Design the bar that carries one side of a drawer inside a chest. Taking the chest wall's inner face and the front rail's rear edge as datum, the wall has a housing 6 mm deep and 19.2 mm high, and the rear rail stands 350 mm behind the front one; both are 19 mm thick with a groove 4.2 mm high and 10 mm deep at mid-thickness. Humidity moves the rails 2.3 mm closer or further apart. A 12 mm nylon strip for the drawer lies 1.25 to 13.25 mm from the wall, above and below the bar, and the edge of a 4 mm dust panel comes to 21 mm from it. A shut drawer puts about 100 N on the bar; an open one below pushes up with 62 N, 100 mm behind the front rail. Each chest takes ten, so 2,000 a year.

Loads are small here; the moving rails decide the shape. The bar is pine, 347 mm long between its shoulders. Its front tongue is glued and its rear one stays dry, with 3 mm free for the 2.3 mm of movement.

The tongues are 4 mm thick and 9.8 mm long, so they fit the rails' grooves. The bar is 19 mm thick, level with the rails, and 34 mm wide: 6 mm in the wall's housing and 28 mm outside it. The nylon strips need the first 13 mm. The inner edge has a groove 10 mm deep and 4.2 mm high, which laps the dust panel by 7 mm and leaves it 3 mm of room.

Everything is cut from planed strip with a saw and one groove size, and the piece is the same turned end for end, so it fits left and right.

The part in CadQuery (millimetres):

```python
"""Runner, drawn for the right-hand wall.

The origin is on the inner edge, at mid-length and mid-thickness; the wall's inner face is at x = 28
and the front rail's rear edge at y = -173.5.
"""

import cadquery as cq

CASE_D = 518
FACE_Y = 4
FIT = 0.2                                               # room for glue in housings and grooves
BOARD = 19
HOUSING = 6
FRONT_T = 30                                            # drawer front, at its thickest
RAIL_W = 65
RUNNER_W = 28
DUST_T, TONGUE, SWELL = 4, 10, 3                        # dust panel, its groove, room for the sides to move
BACK_T = 4
RAIL_Y, BACK_Y = FACE_Y + FRONT_T, CASE_D - BACK_T
SPAN = BACK_Y - RAIL_Y - 2 * RAIL_W
RUNNER_L = SPAN - SWELL                                 # between its shoulders
FROM_LEFT = (False, True, True)

runner = (
    cq.Workplane("XY")
    .box(RUNNER_W + HOUSING, RUNNER_L, BOARD, centered=FROM_LEFT)
    .union(
        cq.Workplane("XY")
        .box(RUNNER_W + HOUSING, RUNNER_L + 2 * (TONGUE - FIT), DUST_T, centered=FROM_LEFT)
    )
    .cut(cq.Workplane("XY").box(2 * TONGUE, 2 * RUNNER_L, DUST_T + FIT))
)

result = runner
```
